An angle sensor reads a small magnet on the end of a steel joint shaft in a powered leg. Steel close behind the magnet would short its field, so we need something to hold it off the shaft and true to the axis.

Take the shaft's end face as zero. The shaft has a 13 mm bore there. The magnet is a disc, 6 mm across and 2.5 thick, magnetised across its diameter. The sensor's circuit board lies square to the axis, 8 mm out from the end face, and the chip sits on the side toward the magnet. Between them the holder turns inside a fixed opening of 15 mm diameter.

The joint swings up to 120° at 550°/s and carries no load here beyond the magnet's own weight. Each leg has two such joints, so ten a year.

The holder must not be magnetic, so steel is out. Aluminium 7075 turns cleanly and keeps its size.

It is a stepped plug. A spigot of 12.95 mm, 6 mm long, is bonded into the shaft's 13 mm bore. A 14 mm head seats on the shaft's end face and turns with 0.5 mm of clearance in the fixed opening.

The head is 5.3 mm long, with a pocket 6.1 mm wide and 2 mm deep. That leaves 3.3 mm of aluminium between the magnet's back and the plane of the steel. The magnet stands 0.5 mm proud, so its face is 5.8 mm out and leaves 2.2 mm to the board for the chip and an air gap.

Run-out would show up as an angle error. Pocket and spigot are therefore turned in one chucking. The magnet's angular position is free, because the sensor's zero can be set after bonding.

The model, in OpenSCAD:

```openscad
// Magnet holder. Keeps the encoder's magnet off the steel shaft, which would short its field

$fn = 96;

LEAD = 0.4;
HOLLOW_D = 13;
MAGNET_D = 6;
MAGNET_SUNK = 2;
HOLDER_D = 14;
HOLDER_L = 5.3;
HOLDER_SPIGOT = 6;

eps = 0.01;

// Half the section of the turned piece, with both ends chamfered.
module holder_section() {
    r = HOLDER_D / 2;
    spigot_r = (HOLLOW_D - 0.05) / 2;
    polygon([
        [0, -HOLDER_L],
        [r - LEAD, -HOLDER_L],
        [r, -HOLDER_L + LEAD],
        [r, 0],
        [spigot_r, 0],
        [spigot_r, HOLDER_SPIGOT - LEAD],
        [spigot_r - LEAD, HOLDER_SPIGOT],
        [0, HOLDER_SPIGOT]
    ]);
}

module holder() {
    difference() {
        rotate_extrude() holder_section();
        translate([0, 0, -HOLDER_L - eps])
            cylinder(d = MAGNET_D + 0.1, h = MAGNET_SUNK + eps);
    }
}

holder();
```
